The bed is the backbone of a wafer robot's drive. It joins a chamber flange to the lift screw's end plate, faces 527 mm apart. Datum: middle of the outer back at the plate's end; x across, y up, z along, in mm.

Both ends: screws at (±60, 35) and (±25, 5), M5 at the plate, M4 at the flange; 5 mm dowels at (±58, 8).
Guide rails: feet 16 wide, z 97 to 477, at x ±30, y 9.5; M5 from behind at z 122, 232, 342, 452.
On y 45: gussets, M4, x ±59, z 25, 60; chain foot, M4, x -60, z 137, 147; sensors, M3, x 62, z 111, 461, pegs at x 57.5.
On x 65: clips, M3, y 27, z 45, 167, 287, 407.
On x -65: earth, M5, y 39, z 263.5; cable strap, z 167 to 191.
Key access from behind: 12 wide, x 0, z 98.

Thrust along z at y 165: 200 N steady, 890 N peak. Dry air; 150 a year.

The neighbours sit on a flat back and on two raised edges, which is a channel. I saw it from 6061 channel, 130 x 45 mm with 10 mm walls, and mill the ends square.

The thrust acts 152 mm above the section's centroid. At 890 N that is 135 N m, and with I about 313,000 mm⁴ the wall tops see 14 MPa, and about 24 MPa beside the gusset screws' holes. Strength is no issue. Stiffness matters more: the steady 200 N turns one end against the other by about 0.7 mrad.

The 10 mm walls leave 2.5 mm beside an M5 thread in the end faces. Two shallow seats, 0.5 mm deep and 20 mm wide, put both rail feet on one milled level. The rail screws are counterbored 5.5 mm from behind, which leaves 4 mm under their heads.

Gussets and chain foot stand on the wall tops, so their long M4 screws run through the full 45 mm of wall. A 3 mm notch at the back edge takes the cable strap.

The part in CadQuery (millimetres):

```python
"""Bed. The origin lies on the thrust's line at the plate's end, 165 above the outer back: y here is the brief's y less 165, x and z are the same. Negative z values count from the flange's end, at z 527."""

import cadquery as cq

PITCH = {3: 0.5, 4: 0.7, 5: 0.8, 6: 1.0}  # ISO metric coarse
CLEARANCE = {3: 3.4, 4: 4.5, 5: 5.5, 6: 6.6}  # ISO 273 medium
COUNTERBORE = {4: 8, 5: 10, 6: 11}
GRIP = 0.02
DRILL_POINT = 0.3  # of a 118 degree drill, times its diameter
AXIS_BELT = 20
BELT_PLAY = 0.5
B6802 = (15, 24, 5)
UP, DOWN = (0, 0, 1), (0, 0, -1)


def both_sides(*spots):
    return [(side * x, y) for x, y in spots for side in (-1, 1)]


def level(spots, z):
    return [(x, y, z) for x, y in spots]


class Holes:
    """Like holes: they start at the spots and run along the way."""

    def __init__(self, name, kind, d, spots, way, depth, through=False, head=0, sink=0):
        self.name = name
        self.kind = kind  # drill, ream or tap
        self.d = d
        self.spots = spots
        self.way = way
        self.depth = depth
        self.through = through
        self.head = head  # counterbore
        self.sink = sink  # depth of the counterbore

    @property
    def pitch(self):
        return PITCH.get(self.d, 0)

    @property
    def pilot(self):
        return round({"tap": self.d - self.pitch, "ream": self.d - 0.1, "drill": self.d}[self.kind], 1)

    @property
    def pilot_depth(self):
        return self.depth + {"tap": 2 * self.pitch, "ream": 1, "drill": 0}[self.kind]

    def seats(self):
        """Where each hole starts, with z pointing out of it."""
        out = cq.Vector(*self.way) * -1
        return [cq.Location(cq.Plane(origin=spot, normal=out)) for spot in self.spots]


def tapped(name, thread, spots, way, depth, through=False):
    return Holes(name, "tap", thread, spots, way, depth, through)


def reamed(name, d, spots, way, depth, through=False):
    return Holes(name, "ream", d, spots, way, depth, through)


def cleared(name, thread, spots, way, depth, sink=0):
    return Holes(name, "drill", CLEARANCE[thread], spots, way, depth, True, COUNTERBORE[thread] if sink else 0, sink)


def cut_holes(body, *sets):
    """Cuts the holes into the body."""
    for holes in sets:
        r, top = holes.d / 2, 1 if holes.through else 0
        if holes.sink:
            section = [(holes.head / 2, top), (holes.head / 2, -holes.sink), (r, -holes.sink)]
        else:
            section = [(r, top)]
        if holes.through:
            section += [(r, -holes.depth - 1), (0, -holes.depth - 1)]
        else:
            section += [(r, -holes.depth)]
            if holes.kind != "drill":
                section += [(holes.pilot / 2, -holes.depth), (holes.pilot / 2, -holes.pilot_depth)]
            section += [(0, -holes.pilot_depth - DRILL_POINT * holes.pilot)]
        tool = cq.Workplane("XZ").polyline([(0, top), *section]).close().revolve(360, (0, 0), (0, 1)).val()
        for seat in holes.seats():
            body = body.cut(cq.Workplane(obj=tool.moved(seat)))
    return body


AXIS_HEIGHT = 165  # column axis over the bed's back
FRAME_WIDTH = 130
BED_LENGTH, BED_HEIGHT = 527, 45
BED_WALL = 10
BED_TOP = BED_HEIGHT - AXIS_HEIGHT
WALL_MIDDLE = (FRAME_WIDTH - BED_WALL) / 2
BED_NOTCH_Z, BED_NOTCH_LENGTH, BED_NOTCH_SIZE = -348, 24, 3
BED_SCREWS = both_sides((WALL_MIDDLE, BED_TOP - 10), (25, BED_WALL / 2 - AXIS_HEIGHT))
BED_DOWELS = both_sides((WALL_MIDDLE - 2, 8 - AXIS_HEIGHT))
GUIDE_X, GUIDE_Y = 30, -124
GUIDES = both_sides((GUIDE_X, GUIDE_Y))
RAIL_Z = -430
RAIL_LENGTH = 380
RAIL_SEAT = (20, 0.5)
RAIL_FLOOR = BED_WALL - RAIL_SEAT[1] - AXIS_HEIGHT
RAIL_SCREW_PITCH, RAIL_SCREW_COUNT = 110, 4
RAIL_SCREWS_Z = [RAIL_Z + RAIL_LENGTH / 2 + RAIL_SCREW_PITCH * (k - (RAIL_SCREW_COUNT - 1) / 2) for k in range(RAIL_SCREW_COUNT)]
BED_RAIL_HOLES = cleared("rail screws", 5, [(x, -AXIS_HEIGHT, BED_LENGTH + z) for x, _ in GUIDES for z in RAIL_SCREWS_Z], (0, 1, 0), BED_WALL, 5.5)
GUSSET_THICK = 12
GUSSET_X = (FRAME_WIDTH - GUSSET_THICK) / 2
GUSSET_ALONG = (25, 60)
BED_GUSSET_HOLES = cleared("gusset screws", 4, [(x, y, z) for x, y in both_sides((GUSSET_X, -AXIS_HEIGHT)) for z in GUSSET_ALONG], (0, 1, 0), BED_HEIGHT, 4.5)
BED_CLIPS_Z = (-120, -240, -360, -482)
BED_CLIPS_Y = BED_TOP - 18
BED_CLIP_HOLES = tapped("clip screws", 3, [(FRAME_WIDTH / 2, BED_CLIPS_Y, BED_LENGTH + z) for z in BED_CLIPS_Z], (-1, 0, 0), BED_WALL, True)
LIFT_SENSORS_Z, LIFT_SENSORS_X = (-416, -66), 62  # home and upper limit
SENSOR_PEG_AT = 4.5
FOOT_Z = -395
FOOT_SCREWS_Z = (5, 15)
BED_END_HOLES = [holes for z, way, size in ((0, UP, 5), (BED_LENGTH, DOWN, 4)) for holes in (
    tapped("end screws", size, level(BED_SCREWS, z), way, 15), reamed("end dowels", 5 - GRIP, level(BED_DOWELS, z), way, 10))]
BED_FOOT_HOLES = cleared("chain foot screws", 4, [(-WALL_MIDDLE, -AXIS_HEIGHT, BED_LENGTH + FOOT_Z + z) for z in FOOT_SCREWS_Z], (0, 1, 0), BED_HEIGHT, 4.5)
BED_SENSOR_HOLES = [tapped("sensor screws", 3, [(LIFT_SENSORS_X, BED_TOP, BED_LENGTH + z) for z in LIFT_SENSORS_Z], (0, -1, 0), 7),
                    Holes("sensor pegs", "drill", 2.5, [(LIFT_SENSORS_X - SENSOR_PEG_AT, BED_TOP, BED_LENGTH + z) for z in LIFT_SENSORS_Z], (0, -1, 0), 3)]
BED_EARTH_HOLE = tapped("earth bond", 5, [(-FRAME_WIDTH / 2, BED_TOP - 6, BED_LENGTH / 2)], (1, 0, 0), BED_WALL, True)  # takes the host's earth strap


def rail_seats():
    return (
        cq.Workplane("XZ", origin=(0, RAIL_FLOOR, 0))
        .pushPoints(both_sides((GUIDE_X, BED_LENGTH + RAIL_Z + RAIL_LENGTH / 2)))
        .slot2D(RAIL_LENGTH + RAIL_SEAT[0], RAIL_SEAT[0], 90)
        .extrude(-RAIL_SEAT[1])
    )


GEARMOTOR_PILOT = (26, 2)
TURN_BELT_Z = -445.5
AXIS_FACE = AXIS_BELT + 2 * BELT_PLAY
DRIVE_RIM = (45, 1.5)
DRIVE_COLLAR = (17.5, 1)
MOUNT_WEB = B6802[2] + 0.5 + GEARMOTOR_PILOT[1]  # thickness of the turn motor mount's web; the pull screw that the key turns lies in its middle
MOUNT_OVER_BELT = AXIS_FACE / 2 + DRIVE_RIM[1] + DRIVE_COLLAR[1]
TURN_MOUNT_Z = TURN_BELT_Z + MOUNT_OVER_BELT
BED_KEY_HOLE = Holes("pull screw's way", "drill", 12, [(0, -AXIS_HEIGHT, BED_LENGTH + TURN_MOUNT_Z + MOUNT_WEB / 2)], (0, 1, 0), BED_WALL, True)

channel = cq.Workplane(origin=(0, BED_WALL - AXIS_HEIGHT, 0)).box(
    FRAME_WIDTH - 2 * BED_WALL, BED_HEIGHT, BED_LENGTH, centered=(True, False, False))
notch = (  # notch for a cable strap
    cq.Workplane("XZ", origin=(-FRAME_WIDTH / 2, -AXIS_HEIGHT, BED_LENGTH + BED_NOTCH_Z))
    .rect(4 * BED_NOTCH_SIZE, BED_NOTCH_LENGTH)
    .extrude(-BED_NOTCH_SIZE)
    .edges("|Y")
    .fillet(BED_NOTCH_SIZE + 1)
)
bed = (
    cq.Workplane(origin=(0, -AXIS_HEIGHT, 0))
    .box(FRAME_WIDTH, BED_HEIGHT, BED_LENGTH, centered=(True, False, False))
    .cut(channel)
    .cut(notch)
    .cut(rail_seats())
)
bed = cut_holes(bed, *BED_END_HOLES, BED_FOOT_HOLES, *BED_SENSOR_HOLES, BED_EARTH_HOLE, BED_RAIL_HOLES, BED_GUSSET_HOLES, BED_CLIP_HOLES, BED_KEY_HOLE)

result = bed
```
